We need the piece that turns crank motion into the swing of a toy's front leg. Two go in each toy, 200,000 a year.

Distances x are outward from the body's middle. The leg's axis lies 35 mm from the crankshaft's, parallel to it. The crank pin is acetal, 4.5 mm across, and circles at 9.5 mm radius. Between the crank's face and the next lever the arm has x = 18.4 to 20.5.

Inside, the leg's axis is a fixed 7 mm post that ends at x = 24. Outside, it is a torso sleeve of 10.3 mm bore, from 25.5 to 29.55. The leg fits on beyond that, in a 10 mm socket with two flats 7.4 mm apart, parallel to the arm, which ends at 35. A 2.9 mm tapping screw comes in from outside.

It swings 16 degrees each way at 1.4 strokes a second, wet and without care. If a child forces the leg past its stroke, a stop between leg and torso takes over after one degree. Forced back from the end of its stroke, the leg has no such stop, and the lever pushes the pin straight at the crankshaft, which can't give way: 5 N m arrives at the socket and 150 N at the pin.

The pin's distance from the leg axis varies from 25.5 to 44.5 mm, so the arm needs a slot. Mine is 4.8 mm wide and centred at 35 mm, with 0.35 mm spare beyond the pin at each end of its travel. Arm and hub are one acetal moulding, which slides on post and sleeve without oil. The pin is acetal too, and acetal on acetal squeaks and wears when dry, so the slot needs a dab of silicone grease at assembly.

The arm is 1.8 mm thick, as the gap allows. It is 20 mm wide at the hub and tapers toward the tip, where the slot stays closed. The hub takes the post in a slightly tapered socket, 7.2 mm across at its end, and runs in the sleeve at 10 mm, so it is held at two places along its axis. A 13.6 mm flange keeps it from pulling out. Flats carry the leg, and a 2.3 mm pilot, 9 mm deep, takes the screw.

A forced leg is marginal. Torsion in the round hub is 16 × 5,000 / (π × 10³) = 25 MPa, and more at the flats. The notch at the slot's inner end may yield slightly. Both need a test on first samples.

CAD program (CadQuery, mm):

```python
"""Front lever. The leg's axis is z, which counts outward from the body's middle: it is the brief's x. The arm runs along +x."""

import math
import cadquery as cq

LEG_SPAN = 35  # crankshaft to shoulder, and to hip
CRANK_THROW = 9.5
PILOT_L = 9
LARGE_PILOT_D = 2.3
SLEEVE_IN = 25.5
CRANK_PIN_D = 4.5
LEVER_X, LEVER_T, LEVER_W, LEVER_TIP_W, LEVER_TAPER, LEVER_PLAY = {"front": 18.5, "rear": 20.5}, 1.8, 20, 8.3, 13, 0.3
HUB_D = 10
HUB_FLANGE_D = 13.6
HUB_FLATS = 7.4
HUB_KEY_X = 30
HUB_END_X = 35
HUB_POST_D = 7
HUB_POST_X = 24


def polar(radius, angle):
    return radius * math.cos(math.radians(angle)), radius * math.sin(math.radians(angle))


end = "front"

reach, half = LEG_SPAN + CRANK_THROW, LEVER_W / 2
on, tip = polar(LEVER_TIP_W / 2, 90 - LEVER_TAPER)
knee = reach + on - (half - tip) / math.tan(math.radians(LEVER_TAPER))
arm = (
    cq.Workplane("XY", origin=(0, 0, LEVER_X[end]))
    .moveTo(0, half)
    .lineTo(knee, half)
    .lineTo(reach + on, tip)
    .threePointArc((reach + LEVER_TIP_W / 2, 0), (reach + on, -tip))
    .lineTo(knee, -half)
    .lineTo(0, -half)
    .threePointArc((-half, 0), (0, half))
    .close()
    .extrude(LEVER_T)
    .faces(">Z").edges().chamfer(0.8)  # it clears the torso's shoulder
)
slot = (
    cq.Workplane("XY", origin=(LEG_SPAN, 0, LEVER_X[end]))
    .slot2D(2 * CRANK_THROW + 0.4 + CRANK_PIN_D + LEVER_PLAY, CRANK_PIN_D + LEVER_PLAY)
    .extrude(LEVER_T)
)
hub = (
    cq.Workplane("XZ")
    .polyline([(0, LEVER_X[end]), (HUB_FLANGE_D / 2 + 0.1, LEVER_X[end]), (HUB_FLANGE_D / 2, SLEEVE_IN - 0.2), (HUB_D / 2 + 0.04, SLEEVE_IN - 0.2),
               (HUB_D / 2 - 0.04, HUB_END_X - 0.4), (HUB_D / 2 - 0.44, HUB_END_X), (0, HUB_END_X)])
    .close()
    .revolve(360, (0, 0, 0), (0, 1, 0))
)
arm = arm.cut(slot).union(hub)
for side in (1, -1):
    flat = (
        cq.Workplane("YZ", origin=(-9, 0, 0))
        .polyline([(side * HUB_FLATS / 2, HUB_KEY_X - 0.3), (side * 9, HUB_KEY_X - 0.3), (side * 9, HUB_END_X), (side * (HUB_FLATS / 2 - 0.05), HUB_END_X)])
        .close()
        .extrude(18)
    )
    arm = arm.cut(flat)
arm = arm.cut(cq.Workplane(obj=cq.Solid.makeCone(HUB_POST_D / 2 + 0.2, HUB_POST_D / 2 + 0.11, 8, cq.Vector(0, 0, HUB_POST_X + 0.4 - 8))))
arm = arm.cut(cq.Workplane(obj=cq.Solid.makeCone(LARGE_PILOT_D / 2 - 0.05, LARGE_PILOT_D / 2 + 0.05, PILOT_L, cq.Vector(0, 0, HUB_END_X - PILOT_L))))

result = arm
```
